- Upright brace in the bracket that carries a wire feeder behind a robot's elbow. Two stand side by side, 68 mm apart from middle to middle.
- Datum: the elbow axis.
- Above: a flat 4 mm aluminium tray, underside 92 mm up, reaching 292 mm to the rear.
- Below: a 4 mm aluminium strut, upper face 48 mm down, from 94 to 268 mm to the rear. The web joins the two.
- Tray and strut are each screwed to the elbow at their front ends.
- The feeder weighs 5.7 kg, centred 202 mm to the rear and, sideways, right over the left web. Take three times its weight for the arm's jerks.
- The strut's front end is turned up against the elbow housing and reaches 98 mm to the rear there.
- Moves with the arm, so mass counts.
- 60 a year.

Tray and strut are two thin shelves that would each sag alone. Tied together 140 mm apart, they work as one deep bracket. The load is 5.7 × 9.81 × 3 = 168 N. The feeder's middle lies right over the left web, so I count all 168 N on that one. For 4 mm sheet this is still little, so stiffness and easy welding decide, not strength.

I use 4 mm 5052-H32 sheet, the same thickness as both neighbours, so the weld heats both sides alike. It is cut by laser and tumbled.

The web is 137 mm long at the strut and 47 mm at the tray, where it meets the tray from 215 to 262 mm back, under the rear half of the feeder. Its front edge slopes down and forward toward the strut's screws, the way the force goes. It starts 125 mm behind the axis, 27 mm clear of the strut's upturned end.

A three-cornered window with 5 mm radii takes out about 32 g and leaves a frame of three struts.

CAD program (FreeCAD, mm):

```python
"""Feeder web, drawn lying flat: the origin is on the elbow axis, x points forward, y up, and z through the sheet."""

import FreeCAD as App
import Part
from FreeCAD import Vector

TRAY_T = 4
STRUT_Z = -52


def cornered(corners):
    """A face through corners (x, y)."""
    points = [Vector(x, y, 0) for x, y in corners]
    return Part.Face(Part.makePolygon(points + points[:1]))


top, foot = 92, STRUT_Z + TRAY_T

plate = cornered([(-262, foot), (-125, foot), (-215, top), (-262, top)]).extrude(Vector(0, 0, TRAY_T))

window = cornered([(-232, foot + 26), (-168, foot + 26), (-232, top - 18)]).extrude(Vector(0, 0, TRAY_T))
window = window.makeFillet(5, [e for e in window.Edges if e.BoundBox.ZLength > TRAY_T / 2])

result = plate.cut(window)
Part.show(result)
```
